- A tracked robot stands on two of these. Each crosses under the hull and carries one end of both track frames.
- Datum: hull centre line, y outward; z = 0 at the underside of the hull floor.
- Hull walls at y = ±438. The floor is 2 mm steel.
- At y = ±570 a foot plate, 152 mm fore and aft by 90 mm across, has its top face at z = −50.
- Each foot has four bolts with 18 mm hexagon heads on top, 58 mm fore and aft of the middle. They must be reachable with a spanner.
- The belts' outer edges are at y = ±670; stay inside them.
- Worst load: the whole machine on the rearmost rollers of one track, 6.1 kN up at one foot.
- Wet sand and stones; the ends get closed.
- 80 a year.

Floor and feet leave exactly 50 mm of height, so I take 80 × 50 × 3 box section in S235, laid flat. It is sawn from stock and welded to hull and feet.

The foot sits 132 mm outside the hull wall: 6.1 kN × 132 mm = 805 N m. The section modulus is about 12 cm³, so the stress is near 67 MPa, which leaves room for shocks and welds.

The width is set by the bolts. At 80 mm the tube's side stands 9 mm from the flats of the heads, enough for an open spanner. A 100 mm tube would foul them.

The length is 1,240 mm, so each end runs 5 mm past its foot plate and leaves room for the end weld. One 6 mm hole at mid-length, on the underside, vents the closed tube while it is welded.

CAD program (CadQuery, mm):

```python
"""Cross member, drawn along z from one end: the hull's centre line is at z = 620. y is up, and the underside of the hull floor is at y = 25."""

import cadquery as cq

CROSS = (80, 50, 3, 6)
CROSS_L = 1240


def hollow(section, length):
    w, h, wall, r = section
    outer = cq.Workplane("XY").rect(w, h).extrude(length).edges("|Z").fillet(r)
    inner = cq.Workplane("XY").rect(w - 2 * wall, h - 2 * wall).extrude(length).edges("|Z").fillet(r - wall)
    return outer.cut(inner)


hole = (
    cq.Workplane("XZ", origin=(0, -CROSS[1] / 2, CROSS_L / 2))
    .circle(6 / 2)
    .extrude(-(CROSS[2] + 2))
)

tube = hollow(CROSS, CROSS_L).cut(hole)

result = tube
```
